On a lift mast, a hydraulic ram pushes up a chain pulley. Two cheeks, one at each side of the pulley, pass the force from the ram's seat to the pulley's pin. This is the cheek. The pulley's axis is the datum.

- The pin is 25 mm in diameter and 67 long over both cheeks. It must not turn or wander; a 4 × 40 mm spring pin is available for each end.
- The cheeks' inner faces stand 43 mm apart.
- The ram seat's top face lies 75 mm below the axis. It is S355 and 60 mm wide.
- The underside of the mast's S355 top plate lies 70 mm above the axis. It ends 38 mm from the axis on the fork side.
- Each cheek carries up to 10 kN, upward from seat to pin.
- Both cheeks of a pair must hold the pin square.
- 1,200 are needed a year.

The cheek is a plain rectangle of 12 mm S355, laser-cut and welded to the seat below and the top plate above. It is 145 mm high, the full distance between them, and 60 mm wide like the seat, so it stays inside the top plate's edge.

A 4 mm hole runs across the cheek through the pin's axis. The spring pin in it locks the pulley pin against turning and sliding. This is the weakest section: (60 − 25) × (12 − 4) = 280 mm², which would see 36 MPa even if the whole 10 kN passed through it. The pin presses on its hole with 33 MPa.

Welding pulls the plates slightly, and two holes finished beforehand would no longer line up. The laser therefore cuts the hole to only 23 mm, and after welding each pair is bored in line and reamed to 25 mm in one setting. The model shows the finished hole, so the cutting file needs the smaller one.

The model, in FreeCAD:

```python
"""Pulley cheek. The pulley's axis is the origin."""

import FreeCAD as App
import Part
from FreeCAD import Vector

LOCK_PIN_D = 4
PULLEY_BEARING = (25, 38, 62, 17)
INNER_TOP = 1810
PULLEY_Z = 1740
CHEEK_T = 12
CHEEK_W = 60
RAM_TOP = 1645
SEAT_T = 20

bottom = RAM_TOP + SEAT_T - PULLEY_Z
top = INNER_TOP - PULLEY_Z

cheek = Part.makeBox(CHEEK_W, CHEEK_T, top - bottom, Vector(-CHEEK_W / 2, -CHEEK_T / 2, bottom))
bore = Part.makeCylinder(PULLEY_BEARING[0] / 2, 2 * CHEEK_T, Vector(0, -CHEEK_T, 0), Vector(0, 1, 0))
lock_pin = Part.makeCylinder(LOCK_PIN_D / 2, 2 * CHEEK_W, Vector(-CHEEK_W, 0, 0), Vector(1, 0, 0))
cheek = cheek.cut(bore).cut(lock_pin)

result = cheek
Part.show(result)
```
